We want a changeable tip for each finger of a parallel gripper, 1,000 a year. The owner swaps it on the robot with one hex key, working from the gripping side.

The datum is the finger's upper pivot. Above it stands an upright 8 mm wide and 8 mm thick, ending at 29 mm, its top corners rounded by 2 mm. Its front face is 5 mm ahead of the pivot. M3 threads run through it at 13 and 25 mm height. Link ends on both sides of the upright turn in a 5 mm radius round the pivot.

A bonded rubber pad, 2.5 mm thick, does the gripping. Its bonding face must lie 7.8 mm ahead of the pivot, be at least 35 mm long and 20 mm wide, and reach 45 mm up or more. The pad has a 6.4 mm hole over each thread, for the screw's head and the key. The pad may press on a part anywhere with up to 126 N. Cutting oil is present.

Changing the tip must not upset its position, so the upright locates it and the screws only clamp. A pocket in the back, 8.1 mm wide and 3.2 mm deep, fits over the upright with 0.1 mm of play and closes just above its top.

The tip is milled from 6061 and anodised: 40 mm long, 22 mm wide and 6 mm thick. With the pocket, that puts the bonding face 2.8 mm ahead of the upright. It starts 7 mm above the pivot, 2 mm clear of the link ends, and reaches 47 mm.

About 18 mm stands free above the upright. A push of 126 N at the very end gives about 126 × 18 / 90 = 25 MPa where the pocket weakens the section.

Two 3.4 mm holes, 12 mm apart, are spotted 1 mm deep from the front for button heads. That leaves 1.8 mm under each head. The top narrows to reach between parts, and the outer edges are rounded by 1.5 mm.

The part in CadQuery (millimetres):

```python
"""Fingertip. The pad is bonded to z = 0, and z runs toward the back; y = 0 is the lower end, 7 mm above the pivot."""

import cadquery as cq

M3 = 3
CLEAR = {M3: 3.4}
CORE_T = 8
UPRIGHT_TOP = 29
UPRIGHT_R = 2
TIP_BOTTOM, TIP_L, TIP_W, TIP_T = 7, 40, 22, 6
TIP_CORNER, TIP_CROWN_R, TIP_CORNER_R, TIP_EDGE_R = 4, 9, 3, 1.5
TIP_POCKET, TIP_PLAY = 3.2, 0.1
TIP_SCREWS = (6, 18)  # from the fingertip's lower end
TIP_SPOT_D, TIP_SPOT_DEPTH = 6.4, 1
TIP_HOLES = [(0, y) for y in TIP_SCREWS]


def symmetric(right):
    """A closed outline from its right half, listed upward."""
    return cq.Workplane("XY").polyline(right + [(-x, y) for x, y in reversed(right)]).close()


def tip_blank():
    return (
        symmetric([(TIP_W / 2, 0), (TIP_W / 2, TIP_L - TIP_CORNER), (TIP_W / 2 - TIP_CORNER, TIP_L)])
        .extrude(TIP_T)
        .edges("|Z and >Y")
        .fillet(TIP_CROWN_R)
        .edges("|Z")
        .edges("<X or >X")
        .edges(">Y")
        .fillet(TIP_CORNER_R)
    )


def tip_pocket():
    x = (CORE_T + TIP_PLAY) / 2
    return (
        symmetric([(x, -CORE_T), (x, UPRIGHT_TOP - TIP_BOTTOM + TIP_PLAY)])
        .extrude(TIP_POCKET)
        .edges("|Z and >Y")
        .fillet(UPRIGHT_R + TIP_PLAY)
        .translate((0, 0, TIP_T - TIP_POCKET))
    )


holes = cq.Workplane("XY").pushPoints(TIP_HOLES)

tip = (
    tip_blank()
    .faces(">Z")
    .edges("not <Y")
    .fillet(TIP_EDGE_R)
    .cut(tip_pocket())
    .cut(holes.circle(CLEAR[M3] / 2).extrude(TIP_T))
    .cut(holes.circle(TIP_SPOT_D / 2).extrude(TIP_SPOT_DEPTH))
)

result = tip
```
